- Closes the opening through which a mechanic reaches an engine's spark plug. It comes off and goes back by hand, with no loose fasteners.
- The opening is 76 x 34 mm with 4 mm corners, in a flat plastic roof 2.8 mm thick. The flat is 54 mm wide and runs at least 43 mm each way, lengthwise, from the opening's middle.
- The plug's top is about 14 mm below the roof's outer face; keep the cover within 10 mm of that face.
- Rain and wet leaves from above; below, cooling air from a cylinder head at up to 180 °C. Engine vibration.
- Needed: 30,000 a year.

The cover has to snap in, seal, and bear warmth and weather, so one piece of moulded EPDM rubber does all three.

A rim of 86 x 44 mm, 2.6 mm thick, lies on the roof and overlaps the opening by 5 mm all round. Below it a hollow skirt enters the opening with 0.3 mm of squeeze on each side. It reaches 6 mm down, well clear of the plug, and its wall of about 2 mm can bend.

Each long side carries a 50 mm barb that catches under the 2.8 mm roof and stands 0.8 mm past the opening's edge. That is enough to hold against vibration, yet small enough to pull from the mould and out of the roof. The barbs taper downward, so the cover pushes in easily.

A small raised grip at one end gives the fingers a start. The mould parts under the rim.

The part in CadQuery (millimetres):

```python
"""Plug cover."""

from math import radians, tan
import cadquery as cq

SIDES = (1, -1)
HOUSING_WALL = 2.8
PLUG_L = 76
PLUG_W = 34


def slope(angle):
    return tan(radians(angle))


def both(points):
    """The right half of an outline, and its mirror image."""
    return points + [(-x, y) for x, y in reversed(points)]


def oblong(length, width, r):
    return cq.Sketch().rect(length, width).vertices().fillet(r)


cover = (
    cq.Workplane("XY")
    .placeSketch(oblong(PLUG_W + 10, PLUG_L + 10, 6))
    .extrude(2.6, taper=10)
    .faces(">Z")
    .edges()
    .fillet(1)
)

# skirt, open at the bottom, where its inside is wider by the draft
flare = 6 * slope(3)
inside = (
    cq.Workplane("XY", origin=(0, 0, -6))
    .placeSketch(oblong(PLUG_W - 4 + 2 * flare, PLUG_L - 4 + 2 * flare, 2 + flare))
    .extrude(6, taper=3)
)
skirt = (
    cq.Workplane("XY")
    .placeSketch(oblong(PLUG_W + 0.6, PLUG_L + 0.6, 4))
    .extrude(-6, taper=3)
    .cut(inside)
)
cover = cover.union(skirt)

# barbs
for s in SIDES:
    barb = (
        cq.Workplane("XZ")
        .polyline([
            (s * (PLUG_W / 2 - 1), -HOUSING_WALL),
            (s * (PLUG_W / 2 + 0.8), -HOUSING_WALL - 0.05),
            (s * (PLUG_W / 2 - 1), -6),
        ])
        .close()
        .extrude(25, both=True)
    )
    cover = cover.union(barb)

recess = cq.Workplane("XY", origin=(0, 10, 2.6)).ellipse(15, 26).extrude(-0.8)
cover = cover.cut(recess)

# finger grip
grip = (
    cq.Workplane("XY", origin=(0, 0, 2))
    .polyline(both([(14, -38), (12, -24), (5, -31), (1, -25)]))
    .close()
    .extrude(2.6, taper=10)
)

result = cover.union(grip)
```
